- Catches slag and short offcuts under the tube-cutting point of a laser cutter, and is rolled out by hand to be emptied.
- Two upright side plates, 8 mm thick with inner faces 400 mm apart, close its sides and carry the wheels. They are cut to suit its outline.
- Datum: the floor, midway between the axles, which are 540 mm apart.
- Slag falls between 100 and 195 mm ahead of the middle.
- It rolls in under a beam whose underside is 150 mm up.
- A pull handle, 312 mm wide over its rod, is welded to the front, 115 mm up.
- Capacity: at least 20 litres, about 60 kg.
- Hot drops land in it.
- One for each machine, 100 a year.

As the side plates close the ends of the fold, the pan can be a plain U with two bends. I laser-cut and bend it from 2 mm S235 and weld it between the plates. Steel of this kind takes hot drops and is cheap to replace.

It is 660 mm long, so its front wall stands 330 mm ahead of the middle, well beyond where the slag falls. The floor lies 55 mm up and the rim 145 mm, which leaves 5 mm under the beam. Inside it measures 656 x 400 x 88 mm, or 23 litres.

With 600 N spread over the floor, the sheet spans the 400 mm between the welded sides. The bending stress along those edges is about 46 MPa. The front wall is plain and flat, and gives the handle a seat 30 mm below the rim.

The model, in FreeCAD:

```python
"""Tray pan."""

import FreeCAD as App
import Part
from FreeCAD import Vector

SKIN = 2
TRAY_L = 660
TRAY_W = 400
TRAY_Z0 = 55
TRAY_Z1 = 145


def block(length, width, z0, z1, radius):
    """A box centred on the Z axis, with its two bottom edges along Y rounded."""
    box = Part.makeBox(length, width, z1 - z0, Vector(-length / 2, -width / 2, z0))
    edges = [e for e in box.Edges
             if abs(e.CenterOfMass.z - z0) < 1e-6 and abs(e.CenterOfMass.y) < 1e-6]
    return box.makeFillet(radius, edges)


# A folded sheet, open at the top and at both ends; the inside bend radius is SKIN
outside = block(TRAY_L, TRAY_W, TRAY_Z0, TRAY_Z1, 2 * SKIN)
inside = block(TRAY_L - 2 * SKIN, TRAY_W + 20, TRAY_Z0 + SKIN, TRAY_Z1 + 10, SKIN)
pan = outside.cut(inside)

result = pan
Part.show(result)
```
